This piece closes the front of a servo motor, bolts it to the machine and carries the front bearing and shaft seal. We build 6,000 a year, one per motor.

Distances are from the mounting face, rearward, on the shaft's axis.
- Machine: 60 mm bore for a 60 j6 pilot, 2.5 mm high. Four M5 cap screws on a 75 mm circle at 45°, heads on the motor's side.
- Seal 40 x 7 mm, front at 0.5 mm. The shaft's shoulder is at 0, and a hub seated on it must run clear.
- Bearing 17 x 40 x 12 mm, from 10.5 to 22.5 mm, held both ways.
- Motor housing: starts at 20 mm, 68 mm square, bore 61 H7, with M4 threads at (19.3, 29) mm and its quarter turns, seen from the rear with x to the right and y up.
- M4 earth stud on top, at 6 mm.

The bearing passes on 870 N radially; peak torque is 7.6 Nm. The joint to the housing must withstand hosing.

The pilot and the bearing must share one axis, and the rest is plate and ribs. That suits a die casting in A380, with the pilot and bearing bore turned in one chucking.

One 40 mm bore takes both seal and bearing. A circlip groove lies in front of the bearing and a shoulder behind it. The face is recessed 0.5 mm inside 53 mm diameter, so the hub clears it.

The plate is 8.5 mm thick. Its four slots are 5.5 mm wide and run from the 75 to the 82 mm circle, with 9.2 mm seats behind for the screw heads. The M4 screws sink into 4.3 mm counterbores, below the mounting face.

At the rear a 6 mm spigot of 60.94 mm diameter centres the housing. Its groove squeezes a 1.5 mm O-ring to 1.15 mm. Cored pockets leave eight ribs, 4.6 mm wide at the mouth, and a web of at least 3 mm. This keeps thick lumps, which would turn porous, out of the casting.

The part in build123d (millimetres):

```python
"""Flange."""

import math
from build123d import *

FLANGE_W, FLANGE_R, FLANGE_T = 68.5, 3, 8.5
BULGE_W, BULGE_H = 70, 23
PILOT_D = 60
PILOT_H = 2.5
PILOT_RECESS_D = 53
RECESS_Y = 0.5  # the recess's floor and the seal lie behind the shaft's shoulder, clear of a hub
SLOT_W, SLOT_CIRCLES = 5.5, (75, 82)
BOLT_SEAT_D = 9.2
BODY_W = 68
RELIEF_AT, RELIEF_R = 23.1, 4.5  # corner reliefs for the mounting bolts
FLAT_HALF, FACET_DROP = 20, 2.4
HOUSING_Y = 20
FLANGE_SCREW_AT, FLANGE_CBORE_D, FLANGE_CBORE_H = (19.3, 29), 7.4, 4.3
STUD_Y = 6
STUD_SEAT_D = 9
DRAFT = 1
CHAMFER, EDGE_BREAK = 0.5, 0.3
CLEAR = {3: 3.4, 4: 4.4}
PITCH = {3: 0.5, 4: 0.7}
STUD_TAP = (9.1, 10.3)
SPIGOT_D = 61
SPIGOT_L = 6
SPIGOT_PLAY = 0.06
SPIGOT_BORE = 55.5
GROOVE_W = 2.1
GROOVE_H = 1.15
GROOVE_AT = 3
FRONT_BEARING = (17, 40, 12)
FRONT_BEARING_Y = 10.5
BORE_CLIP_T = 1.75
BORE_CLIP_GROOVE = 42.5
CLIP_PLAY = 0.1
FRONT_HUB_D, FRONT_LIP_D, FLANGE_WEB, FLANGE_RIB = 46, 34, 3.5, 4.6
LOBE_CORES = [[(4, 32.4), (16.1, 26.9), (16.1, 32.4)], [(-4, 32.4), (-19, 32.4), (-20.8, 30.4), (-20.8, 23.6), (-16.5, 26.7)]]
UP = (Align.CENTER, Align.CENTER, Align.MIN)
tan = lambda degrees: math.tan(math.radians(degrees))


def four(point):
    x, y = point
    return [(x, y), (-y, x), (-x, -y), (y, -x)]


def symmetric(half):
    """A closed outline from its right half, given from bottom to top."""
    return [*half, *((-p[0], *p[1:]) for p in reversed(half))]


def outline(points):
    """A sketch through corners (x, y) or (x, y, radius)."""
    with BuildSketch() as flat:
        Polygon(*[p[:2] for p in points], align=None)
        for x, y, *radius in points:
            if radius and radius[0]:
                fillet(flat.vertices().sort_by_distance((x, y, 0))[0], radius[0])
    return flat.sketch


def drafted(sketch, z0, z1, angle=DRAFT):
    """A prism that has the sketch's size at z0 and narrows towards z1."""
    prism = extrude(Plane.XY.offset(z0) * sketch, amount=abs(z1 - z0), dir=(0, 0, z1 - z0), mode=Mode.PRIVATE).solid()
    return prism.draft(prism.faces().filter_by(Plane.XY, reverse=True), Plane((0, 0, z0), z_dir=(0, 0, z1 - z0)), angle)


def cored(sketch, z0, z1, angle, radius=0.6):
    """A drafted pocket with a radius round its floor at z1."""
    pocket = drafted(sketch, z0, z1, angle)
    return pocket.fillet(radius, pocket.faces().sort_by(Axis.Z)[-1 if z1 > z0 else 0].edges())


def spun(points):
    """A solid of revolution about z through corners (r, z)."""
    return revolve(Plane.XZ * outline(points), Axis.Z, mode=Mode.PRIVATE)


def tapped(d, depths, point=140):
    """A blind tapped hole from z = 0 down: the thread at its major diameter, then the tap drill and its point."""
    core, (thread, drilled) = (d - PITCH[d]) / 2, depths
    return spun([(0, 0), (0, -drilled - core * tan(90 - point / 2)), (core, -drilled), (core, -thread), (d / 2, -thread), (d / 2, 0)])


def spigot(d, z0, way):
    """Outer corners (r, z) of a spigot that stands on the face z0, with its O-ring groove and lead-in."""
    r, near, far = (d - SPIGOT_PLAY) / 2, GROOVE_AT - GROOVE_W / 2, GROOVE_AT + GROOVE_W / 2
    floor = d / 2 - GROOVE_H
    return [(a, z0 + way * b) for a, b in [(r, 0), (r, near), (floor, near), (floor, far), (r, far), (r, SPIGOT_L - CHAMFER), (r - CHAMFER, SPIGOT_L)]]


def body_corners(w=BODY_W, relief=RELIEF_AT, flat=FLAT_HALF, drop=FACET_DROP):
    """Section of the motor: a square with a relief and two facets at each corner."""
    corner = [(w / 2, flat, 1), (w / 2 - drop, relief, 1), (relief, relief, RELIEF_R), (relief, w / 2 - drop, 1), (flat, w / 2, 1)]
    return symmetric([(x, -y, r) for x, y, r in reversed(corner)] + corner)


def hub_pockets(hub_d, rib_angles, rib_w):
    """Outlines of the cored pockets between a bearing's hub, the spigot and the ribs."""
    with BuildSketch() as flat:
        Circle(SPIGOT_BORE / 2)
        Circle(hub_d / 2, mode=Mode.SUBTRACT)
        for angle in rib_angles:
            Rectangle(SPIGOT_BORE, rib_w, angle, align=(Align.MIN, Align.CENTER), mode=Mode.SUBTRACT)
        fillet([v for v in flat.vertices() if abs(v.Y) > 0.01], 1.5)
    return flat.faces()


def flange_plate():
    """Outline of the mounting face: a square with a bulge on each side."""
    with BuildSketch() as plate:
        RectangleRounded(FLANGE_W, FLANGE_W, FLANGE_R)
        for side in (-1, 1):
            with BuildLine():
                arc = ThreePointArc((side * FLANGE_W / 2, -BULGE_H / 2), (side * BULGE_W / 2, 0), (side * FLANGE_W / 2, BULGE_H / 2))
                Line(arc @ 1, arc @ 0)
            make_face()
        fillet([v for v in plate.vertices() if abs(abs(v.Y) - BULGE_H / 2) < 0.01], 20)
    return plate.sketch


def flange_casting():
    """Plate and body of the flange, without pilot, pockets and bores."""
    lost = FLANGE_T * tan(DRAFT)
    with BuildPart() as casting:
        add(drafted(flange_plate(), 0, FLANGE_T))
        add(drafted(outline(body_corners(FLANGE_W - 2 * lost, RELIEF_AT + lost)), FLANGE_T, HOUSING_Y))
    return casting.part


def flange_pockets():
    """Pockets between the ribs, and in the lobes beside the screws."""
    lobes = [outline([(x, y, 1.7) for x, y in corners]).rotate(Axis.Z, angle) for corners in LOBE_CORES for angle in range(0, 360, 90)]
    pockets = [cored(face, HOUSING_Y + SPIGOT_L, FLANGE_WEB, 1.5) for face in hub_pockets(FRONT_HUB_D, range(0, 360, 45), FLANGE_RIB)]
    return pockets + [drafted(lobe, HOUSING_Y, FLANGE_WEB + 4, 1.5) for lobe in lobes]


bore, lip, seat = FRONT_BEARING[1] / 2, FRONT_LIP_D / 2, FRONT_BEARING_Y + FRONT_BEARING[2]
groove = FRONT_BEARING_Y - BORE_CLIP_T - CLIP_PLAY
with BuildPart() as flange:
    add(flange_casting())
    add(spun([(PILOT_RECESS_D / 2, 0), (PILOT_RECESS_D / 2, 0.3 - PILOT_H), (PILOT_RECESS_D / 2 + 0.3, -PILOT_H),
              (PILOT_D / 2 - CHAMFER, -PILOT_H), (PILOT_D / 2, CHAMFER - PILOT_H), (PILOT_D / 2, 0)]))
    Cylinder(PILOT_RECESS_D / 2, RECESS_Y, align=UP, mode=Mode.SUBTRACT)
    add(spun([(0, HOUSING_Y), *spigot(SPIGOT_D, HOUSING_Y, 1), (0, HOUSING_Y + SPIGOT_L)]))
    add(flange_pockets(), mode=Mode.SUBTRACT)
    # one bore for seal and bearing, with the circlip's groove and the bearing's shoulder
    add(spun([(0, RECESS_Y), (bore + 0.3, RECESS_Y), (bore, RECESS_Y + 0.8), (bore, groove), (BORE_CLIP_GROOVE / 2, groove), (BORE_CLIP_GROOVE / 2, FRONT_BEARING_Y),
              (bore, FRONT_BEARING_Y), (bore, seat), (lip, seat), (lip, HOUSING_Y + SPIGOT_L), (0, HOUSING_Y + SPIGOT_L)]), mode=Mode.SUBTRACT)
    with BuildSketch():
        with PolarLocations(sum(SLOT_CIRCLES) / 4, 4, 45):
            SlotCenterToCenter((SLOT_CIRCLES[1] - SLOT_CIRCLES[0]) / 2, SLOT_W)
    extrude(amount=FLANGE_T, mode=Mode.SUBTRACT)
    with Locations((0, 0, FLANGE_T)), PolarLocations(SLOT_CIRCLES[0] / 2, 4, 45):
        Cylinder(BOLT_SEAT_D / 2, HOUSING_Y - FLANGE_T, align=UP, mode=Mode.SUBTRACT)
    with Locations(*four(FLANGE_SCREW_AT)):
        Cylinder(CLEAR[4] / 2, HOUSING_Y, align=UP, mode=Mode.SUBTRACT)
        Cylinder(FLANGE_CBORE_D / 2, FLANGE_CBORE_H, align=UP, mode=Mode.SUBTRACT)
    with Locations(Plane((0, BODY_W / 2, STUD_Y), z_dir=(0, 1, 0))):  # bare seat of the earth stud
        Cylinder(STUD_SEAT_D / 2, 1, align=UP, mode=Mode.SUBTRACT)
        add(tapped(4, STUD_TAP), mode=Mode.SUBTRACT)
    # broken edges: rim and counterbores of the mounting face, and both mouths of each slot
    face, ears = (flange.faces().filter_by(Plane.XY).filter_by_position(Axis.Z, z - 0.01, z + 0.01) for z in (0, FLANGE_T))
    mouths = [edge for ear in ears for wire in ear.inner_wires() for edge in wire.edges()]
    chamfer([edge for edge in face.edges() if edge.distance_to((0, 0, 0)) > PILOT_D / 2 + 0.01] + mouths, EDGE_BREAK)

result = flange.part
```
